When a robot's finger bends at the knuckle, this link makes its second joint bend as well, by tying the fingertip to the palm. It turns on two fixed steel pins of 2 mm, 60.5 mm apart, and runs at both ends in a slot 2.4 mm wide between plastic tongues. Payload on the fingertip puts up to 60 N into it, pulling or pushing, and slack at the pins shows up as a loose fingertip; the hands take 400 links a year.

A flat bar with two holes does this job, so I cut it by laser from 2 mm stainless 304 sheet. In the 2.4 mm slot that leaves 0.4 mm of side play, and the tongues keep the link on its pins without clips.

The holes decide how firm the fingertip feels. They are drilled in a jig after cutting, to 2.1 mm, which gives 0.1 mm of play on each pin.

The bar is 5 mm wide with round ends, leaving 1.45 mm of metal on each side of a hole. Strength isn't the limit: 60 N over 5.8 mm² is 10 MPa, and buckling across the 2 mm thickness starts at about 1.7 kN. Tumbling takes the burrs off, so the edges don't scrape the plastic.

The part in CadQuery (millimetres):

```python
"""Rocker link."""

import math
import cadquery as cq


def polar(r, degrees):
    return r * math.cos(math.radians(degrees)), r * math.sin(math.radians(degrees))


FINGER_LENGTH, FINGER_LEVER, FINGER_SWING = 59, 9, 84
ROCKER_Y = (-0.5, 1.5)
ANCHOR = polar(FINGER_LEVER, FINGER_SWING / 2 - 90)  # the rocker link's pin on the palm; its pin on the fingertip mirrors it
TIP_PIN = (ANCHOR[0], -ANCHOR[1])
ROCKER_L = math.dist(ANCHOR, (TIP_PIN[0] - FINGER_LENGTH, TIP_PIN[1]))

link = (
    cq.Workplane("XY")
    .moveTo(ROCKER_L / 2, 0)
    .slot2D(ROCKER_L + 2 * 2.5, 2 * 2.5)
    .pushPoints([(0, 0), (ROCKER_L, 0)])
    .circle(2.1 / 2)
    .extrude(ROCKER_Y[1] - ROCKER_Y[0])
)

result = link
```
